The lead screw of a crawler's camera lift leaves its sealed housing through this cap, which also holds the thrust bearing in place. From the housing's front face, the 26 mm bore runs 4 mm in to the bearing's outer ring. M3 threads lie at ±16 mm across and ±4 mm up. The screw has a hard 12 mm land for a 12 x 19 x 7 seal with two lips. A flat ceiling lies 11 mm above the axis; it is fitted after the cap. At the end of its travel the nut stops 5.9 mm in front of the face, while the crosshead's arms pass on both sides in a gap 41 mm wide. Raising the lift pushes the bearing forward against the cap with up to 1450 N. The outside is under sewage and the inside must stay dry. Make 100 a year.

There are 5.9 mm in front of the housing, and the seal alone needs 7. I let it sink into the spigot: the flange is 5 mm thick, the spigot reaches 4 mm into the bore, and the seal's seat runs through both.

The spigot's end is relieved inside 21 mm diameter, so it presses only on the bearing's outer ring. Its rim carries an O-ring groove, with 2.35 mm of metal left between groove and seal.

I turn the cap from 6061, then mill the flange to 40 mm wide and 21.4 mm high. That passes between the crosshead's arms with 0.5 mm a side and under the ceiling with 0.3 mm. Four countersunk M3 screws share the thrust, 1450 / 4 = 363 N each, and their heads stay flush below the nut. Anodising protects it from the sewage.

The part in CadQuery (millimetres):

```python
"""Screw cap."""

import cadquery as cq

SIDES = (1, -1)
CLEARANCE = {2: 2.4, 2.5: 2.9, 3: 3.4, 4: 4.5, 5: 5.5, 6: 6.6}
SUNK_HEAD = 2.24  # ISO 10642 head over thread diameter
GROOVE_W = 2.1
GROOVE_DEEP = 1.15
PLAY = 0.04
B3000 = (10, 26, 12)  # two rows in angular contact
SIDE_GAP = 0.3
HOUSING_LOW = 11
CHEST_W = 40
CAP_T, CAP_SPIGOT, CAP_SPOTS = 5, 4, [(s * 16, t * 4) for s in SIDES for t in SIDES]

SCREW_SEAL, CAP_GROOVE_Z = (12, 19, 7), -3.05
SPIGOT_R = (B3000[1] - PLAY) / 2
GROOVE_R = B3000[1] / 2 - GROOVE_DEEP
SEAL_R = SCREW_SEAL[1] / 2
CHAMFER = 0.3

SCREW_CAP = [  # z forward from the housing's front face, y up
    (10.5, -CAP_SPIGOT),
    (SPIGOT_R - CHAMFER, -CAP_SPIGOT),
    (SPIGOT_R, CHAMFER - CAP_SPIGOT),
    (SPIGOT_R, CAP_GROOVE_Z),
    (GROOVE_R, CAP_GROOVE_Z),
    (GROOVE_R, CAP_GROOVE_Z + GROOVE_W),
    (SPIGOT_R, CAP_GROOVE_Z + GROOVE_W),
    (SPIGOT_R, 0),
    (21, 0),
    (21, CAP_T),
    (SEAL_R + CHAMFER, CAP_T),
    (SEAL_R, CAP_T - CHAMFER),
    (SEAL_R, CAP_T - SCREW_SEAL[2]),
    (7, CAP_T - SCREW_SEAL[2]),
    (7, 0.5 - CAP_SPIGOT),
    (10.5, 0.5 - CAP_SPIGOT),
]

cap = cq.Workplane("XZ").polyline(SCREW_CAP).close().revolve(360, (0, 0), (0, 1))

# flange outline, with its outer corners rounded
x, y = CHEST_W / 2, 8.3
x_top, y_top = B3000[1] / 2, HOUSING_LOW - SIDE_GAP
flange = (
    cq.Workplane("XY")
    .polyline([
        (x_top, -y_top), (x, -y), (x, y), (x_top, y_top),
        (-x_top, y_top), (-x, y), (-x, -y), (-x_top, -y_top),
    ])
    .close()
    .extrude(CAP_T)
    .edges("(>X or <X) and |Z")
    .fillet(3.5)
)
cap = cap.cut(cq.Workplane("XY").circle(CHEST_W).extrude(CAP_T).cut(flange))

# countersunk holes for M3 screws
result = (
    cap.faces(">Z")
    .workplane(origin=(0, 0, CAP_T))
    .pushPoints(CAP_SPOTS)
    .cskHole(CLEARANCE[3], SUNK_HEAD * 3, 90, depth=CAP_T)
)
```
